Through the middle of a robot joint runs a tube that guards the cable and carries the output's angle to an encoder at the far end. Zero is the running seam, positive toward the encoder. The tube is pressed into a Ø16 H6 bore from z −5 to 1, from the negative side. A seal for Ø15 runs on it at z 28 to 31 and a Ø15 ball bearing at z 92.5 to 96.5, both in a hollow shaft, bore 19 mm, that spins round it at 3,000 rpm. The encoder ring centres on Ø15, screws on with M15 × 0.5, and stops against the tube's end at z 102.5. A plug of 10.9 × 5.7 mm with a small latch must pass. A rubber grommet with a Ø18 lip closes the near end. Grease on one side; 600 a year.

The plug measures 12.3 mm across its corners, so the bore is 13 mm. With Ø15 for seal and bearing, that leaves a 1 mm wall. A wall this thin, with a seal running on it, wants a metal harder than plain aluminium that does not rust: stainless 304, turned from tube, with the shank ground. Bare 304 is still too soft for the seal, though: at 3,000 rpm the lip runs at 2.4 m/s and wants about 45 HRC, or 450 HV, where 304 has about 200 HV. So the seal runs on a band of hard chrome, over 800 HV and 0.05 mm thick, from z 25 to 35. The steel is turned down to Ø14.89 there before it is plated, and the band is then ground flush with the shank at Ø14.99. The model shows the finished diameter.

The tube is 109 mm long. Its press seat is Ø16.03, 0.03 mm over the bore, and only 6 mm long. From there it tapers within 1.5 mm to the Ø14.99 shank, so seal and bearing slide over the shank without meeting the larger seat.

A Ø19 head, 1.5 mm thick, stops the pressing at z −5 and gives the grommet's lip a face to lie on. The bore is chamfered there, so that plug and grommet enter easily. The shank keeps one diameter to its end, where the encoder's thread is cut. That thread goes through the seal first and would cut its lip, so for fitting the lip is lined with a rolled sleeve of thin plastic film, which is drawn back out on the negative side once the thread is past the seal and before it reaches the bearing.

CAD program (CadQuery, mm):

```python
"""Large cable tube."""

import cadquery as cq

RING_PLAY = 0.01  # the least play of a spigot or pilot in its socket, h6 in H6, taken off the spigot
TIGHT = 0.03  # press fit of the cable tube
LEAD = 0.5  # lead-in chamfer
EDGE = 0.3  # broken edge
GEAR_FACE = 1
SEAL_LIP = 1
REAR_WEB = 4.5
REAR_PILOT = 2
RUN_GAP = 0.5
SHAFT = 25
TUBE = 15
TUBE_BORE = 13
TUBE_SEAT = 16
TUBE_LEAD = 1.5
TUBE_HEAD = (19, 1.5)
SHAFT_SEAL = (32, SHAFT, 4)
BEARING_WIDTH = 7
OUTPUT_RING = 5.5
OUTPUT_RING_Z = 11.5
RING_STOP = 0.5

# The sizes of the large joint module, with the stack worked out from the output
web = 6
gear_length = 40
stack = 20
coil = 5

dish = GEAR_FACE - web
mouth = dish - TUBE_HEAD[1]  # of the cable tube
gear_end = GEAR_FACE + gear_length
front_bearing = gear_end + SHAFT_SEAL[2] + SEAL_LIP
stack_start = front_bearing + BEARING_WIDTH + RUN_GAP
stack_end = stack_start + stack
rear_seat = stack_end + coil + 1 + REAR_PILOT
deck = rear_seat + REAR_WEB
tube_end = deck + OUTPUT_RING_Z + OUTPUT_RING - RING_STOP


def cable_tube():
    """Pressed into the output flange up to its head; the output encoder's ring is screwed on its far end."""
    seat, shank = TUBE_SEAT + TIGHT, TUBE - RING_PLAY
    return (
        cq.Workplane("XZ")
        .moveTo(TUBE_BORE / 2, mouth)
        .lineTo(TUBE_HEAD[0] / 2, mouth)
        .lineTo(TUBE_HEAD[0] / 2, dish)
        .lineTo(seat / 2, dish)
        .lineTo(seat / 2, GEAR_FACE)
        .lineTo(shank / 2, GEAR_FACE + TUBE_LEAD)
        .lineTo(shank / 2, tube_end)
        .lineTo(TUBE_BORE / 2, tube_end)
        .close()
        .revolve(360, (0, 0, 0), (0, 1, 0))
        .faces("<Z").edges(cq.selectors.RadiusNthSelector(0)).chamfer(LEAD)
        .faces("<Z").edges(cq.selectors.RadiusNthSelector(-1)).chamfer(EDGE)
        .faces(">Z").edges().chamfer(EDGE)
    )


# The seal's track, z 25 to 35, is hard chrome 0.05 thick on steel turned to 14.89, ground flush with the shank: the profile is the finished size
result = cable_tube()
```
